At each end of a permanent magnet rotor we need a ring that closes off the magnets and gives metal to drill away when the finished rotor is balanced. It must not short the magnets' flux.

The ring is held by its grip on a ground steel seat, 25.03 mm across. At the rear the seat runs 5.5 mm past the rotor core; in front the ring lies between the core and a shaft collar whose place can follow your width. The magnets' crowns reach 43.4 mm across. A glass tape, 0.3 mm thick, is wound over them and runs onto half the ring's width. The stator's bore is 45 mm. Reckon with 5000 rpm and 120 °C. Two go into every motor, so 20,000 are needed a year.

Steel would carry flux from magnet to magnet, so the ring is aluminium, turned from tube.

Heat sets the fit. From 20 to 120 °C aluminium outgrows the steel shaft by about 0.03 mm at this diameter. The bore is 24.96 mm, an interference of 0.07 mm, so more than half of the grip remains when hot.

The fit then sets the alloy. Cold, the bore sees up to 0.07 / 25 × 72 GPa = 200 MPa, and more at the tight end of the tolerance. That is close to the yield of common 6061-T6, but under half that of 7075-T6.

The outside is 43.4 mm, level with the magnets' crowns, so the tape runs on without a step and the wrapped rotor stays at 44 mm. The ring is 4 mm thick: 2 mm carry the tape, and the end face, outside the shaft's collar in front, is left free for balancing holes. Edges are chamfered by 0.5 mm, which starts the ring on its seat.

The model, in build123d:

```python
"""Balance ring."""

import math
from build123d import *

LEAD_IN = 0.5
PRESS = 0.03
CORE_SEAT_D = 25
MAGNET_OD = 43.4
RING_T = 4
RING_PRESS = 0.07
RING_BORE = CORE_SEAT_D + PRESS - RING_PRESS


def outline(corners):
    """A face from its corners, (x, y) or (x, y, radius)."""
    with BuildSketch() as sketch:
        Polygon(*[c[:2] for c in corners], align=None)
        for radius in sorted({c[2] for c in corners if len(c) > 2}):
            spots = [c[:2] for c in corners if c[2:] == (radius,)]
            fillet([v for v in sketch.vertices() if any(math.dist(s, (v.X, v.Y)) < 1e-6 for s in spots)], radius)
    return sketch.sketch


def section(corners):
    """A half section (r, z) to revolve about z."""
    return Plane.XZ * outline(corners)


def ring(inner_d, outer_d, z0, z1, edge=0.0):
    """The half section of a ring, with chamfered edges."""
    a, b, (z0, z1) = inner_d / 2, outer_d / 2, sorted((z0, z1))
    if not edge:
        return section([(a, z0), (b, z0), (b, z1), (a, z1)])
    return section([(a + edge, z0), (b - edge, z0), (b, z0 + edge), (b, z1 - edge), (b - edge, z1), (a + edge, z1), (a, z1 - edge), (a, z0 + edge)])


with BuildPart() as balance:
    revolve(ring(RING_BORE, MAGNET_OD, 0, RING_T, LEAD_IN), Axis.Z)

result = balance.part
```
